In the flooded head of an underwater robot, this part ties the nose former to the main bulkhead, 66 mm to starboard of the centreline, and carries half of some 50 N that hangs about 130 mm ahead of the bulkhead when the robot is lifted out. With x aft from the nose and z from mid height: the former's face is at x = 110, with 4 mm holes at z = ±28, and the bulkhead's at x = 319, with holes at ±50; cross plates 10 mm thick at x = 175–185 and 282–292 are slotted 10.2 mm wide from mid height to their top edge; the hull's inside stands at z = ±57, ±68 and ±72.5 at x = 150, 220 and 300. An M4 screw holds the back shell at x = 195, a 24 mm vent slot lies above x = 214, air must pass under the back, and 6 mm cables cross at x = 150, z = 18 and x = 305, z = 20; five a year.

Everything this part meets lies in one upright plane, so it is a flat plate: 10 mm polypropylene, routed, which needs no protection in water.

Its edges follow the hull with 0.05 mm to spare, so it also backs the shells. Two slots, 10.2 mm wide, run from mid height to the lower edge and drop into the slots of the cross plates. Round reliefs in their corners make room for the cutter's radius. They are 7 mm across: with both centres inside the slot, 5.8 mm apart, they would run into each other, and leave only a ridge 0.4 mm wide of each slot's 10.2 mm floor to seat on. So their centres lie on the slot's flanks, 3.5 mm below its floor, which leaves the floor whole. It seats on the floor of a cross plate's slot, so the cross plates' designer is asked for the same 7 mm reliefs there, centred on the flanks 3.5 mm above the floor.

Tapping screws enter pilot holes in both ends. At the bulkhead they are 100 mm apart, so 25 N at 130 mm pulls the upper one with only 33 N. The shell's screw is undone often, so its hole takes a threaded insert. The hole stands square to the shell and so runs 8° inboard on its way down: begun at mid thickness, it would leave only 1.0 mm of plastic at its foot, too little to melt an insert into. So it begins 0.8 mm further outboard, 66.8 mm from the centreline, which leaves 1.8 mm on each side. The back shell's designer is asked to move the shell's hole outboard by the same 0.8 mm.

Notches 5 mm deep in the top edge pass the air, and one is 24 mm wide to keep the vent slot open. Two windows and a notch at the aft end lighten the plate and pass the cables.

The part in FreeCAD (millimetres):

```python
"""Head stringer starboard, drawn lying flat: x runs aft from the nose, y up from mid height, and z to port from the plate's outboard face."""

import math
import FreeCAD as App
import Part
from FreeCAD import Vector

ROOT_Y = 215  # the shells end here and the fins begin
ROOT_LE, ROOT_TE = 220, 916  # where the shells' inside meets the root
CAP_X = 78
HULL = ((CAP_X, 106, 54), (150, 142, 66), (ROOT_LE, ROOT_Y, 72), (300, 278, 75), (400, 304, 76), (600, 300, 71), (800, 260, 43), (ROOT_TE, ROOT_Y, 20), (950, 182, 14), (975, 128, 9))


def bending(rows):
    """Curvature at each row of the fair curves through them, as a batten takes it."""
    out = [[0.0] * len(rows[0]) for _ in rows]
    for _ in range(40):
        for k in range(1, len(rows) - 1):
            a, b = rows[k][0] - rows[k - 1][0], rows[k + 1][0] - rows[k][0]
            out[k] = [(6 * ((r - q) / b - (q - p) / a) - a * m - b * n) / (2 * (a + b)) for p, q, r, m, n in zip(*rows[k - 1:k + 2], out[k - 1], out[k + 1])]
        out[0], out[-1] = out[1], out[-2]
    return out


def between(rows, s):
    """The row at station s, on fair curves through the rows."""
    k = max([0] + [i for i in range(len(rows) - 1) if rows[i][0] <= s])
    h = rows[k + 1][0] - rows[k][0]
    t = (s - rows[k][0]) / h
    return [(1 - t) * p + t * q - h * h * t * (1 - t) * ((2 - t) * m + (1 + t) * n) / 6 for p, q, m, n in zip(*rows[k:k + 2], *bending(rows)[k:k + 2])][1:]


def hull_z(x, y):
    """Height of the shell's inside."""
    w, h = between(HULL, x)
    return h * math.sqrt(max(1 - (y / w) ** 2, 0))


def hull_normal(x, y):
    """The way out of the shell above x, y."""
    normal = Vector(hull_z(x - 1, y) - hull_z(x + 1, y), hull_z(x, y - 1) - hull_z(x, y + 1), 2)
    normal.normalize()
    return normal


def stations(first, last, count):
    return [first + (last - first) * k / count for k in range(count + 1)]


VENTS = ((158, 0, 20, 8), (214, 66, 24, 9), (214, -66, 24, 9))  # x, y, length, width; the magnet key is held to the first
HEAD_SCREW_X = 195
AIR_HOLES = [(x, 0) for x in (270, 306, 420, 612)]
AIR_WAY = (12, 5)  # width and depth of the notches by which air passes the frame on its way to a hole
BULK_X, BULK_T = (325, 600), 12  # the bulkheads lie under the lifting eyes
FORMER_T = 10
NOSE_FORMER = 100
HEAD_FORMER = 175
SHOULDER_FORMER = 282
STRINGER_Y = 66
HEAD_SCREW_Y = STRINGER_Y + 0.8  # the screw's slanting hole is centred in the plate at half depth
NOSE_END_Z = 28
BULK_END_Z = 50
INSERT_D = 5
INSERT_L = 8
AFT = Vector(1, 0, 0)
FORE = Vector(-1, 0, 0)
TAPPING_PILOT = 2.7
POINT = math.tan(math.radians(31))  # a drill's point, per mm of radius


def rounded(x, y, length, width, radius):
    """A cutter through the plate, centred on x, y, with rounded corners."""
    box = Part.makeBox(length, width, FORMER_T + 2, Vector(x - length / 2, y - width / 2, -1))
    return box.makeFillet(radius, [e for e in box.Edges if e.BoundBox.ZLength > 1])


def drill(at, way, d, depth):
    """A blind hole with a drill's point; way: a unit vector into the part."""
    hole = Part.makeCylinder(d / 2, depth + 1, at - way, way)
    return hole.fuse(Part.makeCone(d / 2, 0, d / 2 * POINT, at + way * depth, way))


def air_way(x, top, width=AIR_WAY[0]):
    """A notch in a plate's upper edge."""
    height = AIR_WAY[1] + 20
    return rounded(x, top - AIR_WAY[1] + height / 2, width, height, 3.5)


def lap(x, width=FORMER_T + 0.2):
    """A halving slot from the mid plane to the lower edge, with reliefs for the cutter in its flanks, which leave its floor whole."""
    left, right, r = x - width / 2, x + width / 2, 3.5
    a, b = Vector(left, -200, -1), Vector(right, -200, -1)
    c, d = Vector(right, -2 * r, -1), Vector(right, 0, -1)
    e, f = Vector(left, 0, -1), Vector(left, -2 * r, -1)
    slot = Part.Wire([
        Part.LineSegment(a, b).toShape(),
        Part.LineSegment(b, c).toShape(),
        Part.Arc(c, Vector(right + r, -r, -1), d).toShape(),
        Part.LineSegment(d, e).toShape(),
        Part.Arc(e, Vector(left - r, -r, -1), f).toShape(),
        Part.LineSegment(f, a).toShape(),
    ])
    return Part.Face(slot).extrude(Vector(0, 0, FORMER_T + 2))


def spline(points):
    curve = Part.BSplineCurve()
    curve.interpolate(points)
    return curve.toShape()


def stringer_outline(first, last, y):
    top = [Vector(x, hull_z(x, y + FORMER_T / 2) - 0.05, 0) for x in stations(first, last, 14)]
    bottom = [Vector(p.x, -p.y, 0) for p in top]
    return Part.Face(Part.Wire([
        spline(bottom),
        Part.LineSegment(bottom[-1], top[-1]).toShape(),
        spline(top[::-1]),
        Part.LineSegment(top[0], bottom[0]).toShape(),
    ]))


def make_head_stringer_starboard():
    first, last = NOSE_FORMER + FORMER_T, BULK_X[0] - BULK_T / 2
    plate = stringer_outline(first, last, STRINGER_Y).extrude(Vector(0, 0, FORMER_T))
    cuts = [lap(x + FORMER_T / 2) for x in (HEAD_FORMER, SHOULDER_FORMER)]
    for x, width in ((HEAD_FORMER - 12, AIR_WAY[0]), (VENTS[1][0], VENTS[1][2]), (SHOULDER_FORMER - 12, AIR_WAY[0]), (AIR_HOLES[1][0], AIR_WAY[0])):
        cuts.append(air_way(x, hull_z(x, STRINGER_Y + FORMER_T / 2), width))
    for x in (148, 234):
        cuts.append(rounded(x, 0, 36, 56, 8))
    cuts.append(rounded(last, 22, 40, 28, 6))  # way for the buoyancy unit's cable
    for z in (-NOSE_END_Z, NOSE_END_Z):
        cuts.append(drill(Vector(first, z, FORMER_T / 2), AFT, TAPPING_PILOT, 16))
    for z in (-BULK_END_Z, BULK_END_Z):
        cuts.append(drill(Vector(last, z, FORMER_T / 2), FORE, TAPPING_PILOT, 14))

    # hole in the upper edge for the screw of the back, square to the shell
    normal = hull_normal(HEAD_SCREW_X, HEAD_SCREW_Y)
    seat = Vector(HEAD_SCREW_X, hull_z(HEAD_SCREW_X, HEAD_SCREW_Y), STRINGER_Y + FORMER_T / 2 - HEAD_SCREW_Y)
    cuts.append(drill(seat, Vector(-normal.x, -normal.z, normal.y), INSERT_D, INSERT_L + 3))

    for tool in cuts:
        plate = plate.cut(tool)
    return plate


result = make_head_stringer_starboard()
Part.show(result)
```
